When a tool holder is pushed into a milling spindle askew, the hard steel head of its pull stud can dent the spindle's taper; this part covers the head's front edge. It sits on a 23 mm seat that runs 7 mm from the end face back to a shoulder 24.2 mm across (the head band behind it is 25 mm), with a groove 2 mm wide and 0.5 mm deep right against that shoulder, and it must pass through a 25.3 mm bore and not stand ahead of the end face when pushed home. Expect water-based coolant at up to 50 °C and 7,000 rpm; the 5,000 a year go on by hand press without glue, and any tooling must stay simple and cheap.

With no glue allowed, the ring has to hold itself, so I give it an inner lip that snaps into the groove. The lip is 21.5 mm across when free and must pass the 23 mm seat, a stretch of 7%. TPU takes that without damage, and a polyether grade of 95 Shore A stands warm coolant.

The bore is moulded at 22.5 mm, 0.5 mm under the seat, so the ring grips. Its wall is about 1 mm, which brings the fitted ring to 25.1 mm in the 25.3 mm bore. The front edge is rounded to 0.8 mm to lead it in.

A 0.6 mm chamfer helps the lip over the seat; the holding face behind it is 30° off square. That slope also lets the lip strip off a plain core, so the mould needs no slides. The outside has 0.5° of draft.

CAD program (FreeCAD, mm):

```python
"""Guard ring. At its free size; on the stud it is stretched by RING_GRIP.

The stud's end face lies at z = HEAD_H and looks toward +z; the shoulder is at SHOULDER_Z.
"""

import math
import FreeCAD as App
import Part
from FreeCAD import Vector

HEAD_H = 25
SEAT_D = 23
RING_D, RING_W, RING_NOSE_R = 25.1, 7, 0.8  # as fitted, just proud of the head band
LIP_H = 0.5
LIP_W = 2
LIP_LEAD, LIP_PLAY, LIP_ANGLE = 0.6, 0.2, 30  # the lip's lead-in, end play and holding face
RING_GRIP = 0.5  # the free ring is this much smaller than its seat
RING_DRAFT = 0.5
SHOULDER_Z = HEAD_H - RING_W


def rise(run, angle):
    return run * math.tan(math.radians(angle))


def half_section(corners):
    points = [Vector(x, 0, z) for x, z in corners]
    return Part.Face(Part.makePolygon(points + points[:1]))


bore, rim = (SEAT_D - RING_GRIP) / 2, (RING_D - RING_GRIP) / 2
lip_end = SHOULDER_Z + LIP_W - LIP_PLAY
ring = half_section([
    (bore, HEAD_H),
    (rim - rise(RING_W, RING_DRAFT), HEAD_H),
    (rim, SHOULDER_Z),
    (bore - LIP_H + LIP_LEAD, SHOULDER_Z),
    (bore - LIP_H, SHOULDER_Z + LIP_LEAD),
    (bore - LIP_H, lip_end - rise(LIP_H, LIP_ANGLE)),
    (bore, lip_end)]).revolve(Vector(0, 0, 0), Vector(0, 0, 1), 360)

# round the outer edge of the top face
nose = [e for e in ring.Edges
        if abs(e.CenterOfMass.z - HEAD_H) < 0.01 and e.Curve.Radius > bore + 0.1]
ring = ring.makeFillet(RING_NOSE_R, nose)

result = ring
Part.show(result)
```
